Up to 225 A of return current passes through this conductor, from a terminal bar above it to a strap below. Datum: on its underside, under the middle of the bar. The strap is 35 mm wide and lies under it from x = -47 to -16, along y = 0, with a 1/4-20 bolt standing up at x = -31 for a steel nut. The bar covers x = ±16 and y = ±57 on top. It is clamped by 10-32 screws at (0, ±15), and by anchor screws, also 4.83 mm, that pass right through at (0, ±45). An installer may also bolt an earth conductor with a 1/4-20 bolt near either end, at (-31, ±48). Its one-hole lug has an 8.5 mm recess underneath, 22 mm from that bolt toward the middle. At a service entrance a copper bonding strap from the enclosure, 18 mm wide and 2 mm thick, is bolted to one of these two places. The tray round the plate leaves x = -51 to 19 and y = ±60. Dry indoor air; 8,000 a year, two for each panel.

Strap and bar lie at different heights and side by side, so a flat plate that overlaps both is the shortest path. It is blanked from 6 mm aluminium 6101 and tinned, so that its joints keep a low resistance. Across the strap's 35 mm width the current is 225 / 210 = 1.07 A/mm², and beyond that it spreads over a plate 116 mm long.

The plate is 63 mm wide, which covers the strap's end and the bar's full foot. The strap's bolt passes through a plain 7.2 mm hole and is tightened with its steel nut, so this joint doesn't depend on aluminium threads. The two 10-32 holes for the bar are tapped through the full 6 mm.

Both earth positions are tapped 1/4-20. Beside each, an 8 mm dimple stands up 2.5 mm into the lug's recess and keeps the lug from turning as its cable is tightened.

CAD program (FreeCAD, mm):

```python
"""Neutral plate. Joins a neutral bar to the strap. Either end has a seat for the bonding strap, or for the one-hole lug of an earth electrode's conductor."""

import FreeCAD as App
import Part
from FreeCAD import Vector

SIDES = (-1, 1)
NO_10 = (4.83, 0.794)
QUARTER_20 = (6.35, 1.27)
NO_10_CLEAR = 5.4
QUARTER_CLEAR = 7.2
RAIL_SCREW_X = 105
BUS_T = 6
LUG_TANG = 19
LUG_BODY = 25
LUG_SCREW_Y = -(LUG_TANG + LUG_BODY) / 2
DIMPLE_D = 8
DIMPLE_H = 2.5
NEUTRAL_BAR_X = 136
NEUTRAL_LUG_X = RAIL_SCREW_X
NEUTRAL_LUG_DY = 48
NEUTRAL_PLATE_X, NEUTRAL_PLATE_L, NEUTRAL_PLATE_R = (89, 152), 116, 3
BAR_SCREW_DY, ANCHOR_DY = 15, 45  # screws into the plate, and into the insulator


def holes(shape, places, d, deep):
    """Plain holes, down from these places."""
    return shape.cut([Part.makeCylinder(d / 2, deep, Vector(*p), Vector(0, 0, -1)) for p in places])


def dimples(shape, places):
    """Half-sheared from below, at these places of the plate's underside. Each keeps a lug from turning."""
    pockets = [Part.makeCylinder(DIMPLE_D / 2, DIMPLE_H, Vector(*p)) for p in places]
    bumps = [p.translated(Vector(0, 0, BUS_T)) for p in pockets]
    return shape.fuse(bumps).cut(pockets)


seat = NEUTRAL_LUG_X - NEUTRAL_BAR_X
x0, x1 = [x - NEUTRAL_BAR_X for x in NEUTRAL_PLATE_X]
plate = Part.makeBox(x1 - x0, NEUTRAL_PLATE_L, BUS_T, Vector(x0, -NEUTRAL_PLATE_L / 2, 0))
upright = [e for e in plate.Edges if e.BoundBox.ZLength > BUS_T / 2]
plate = plate.makeFillet(NEUTRAL_PLATE_R, upright)
plate = holes(plate, [(0, side * BAR_SCREW_DY, BUS_T) for side in SIDES], NO_10[0], BUS_T)
plate = holes(plate, [(0, side * ANCHOR_DY, BUS_T) for side in SIDES], NO_10_CLEAR, BUS_T)
plate = holes(plate, [(seat, 0, BUS_T)], QUARTER_CLEAR, BUS_T)
plate = holes(plate, [(seat, side * NEUTRAL_LUG_DY, BUS_T) for side in SIDES], QUARTER_20[0], BUS_T)
plate = dimples(plate, [(seat, side * (NEUTRAL_LUG_DY + LUG_SCREW_Y), 0) for side in SIDES])

result = plate.removeSplitter()
Part.show(result)
```
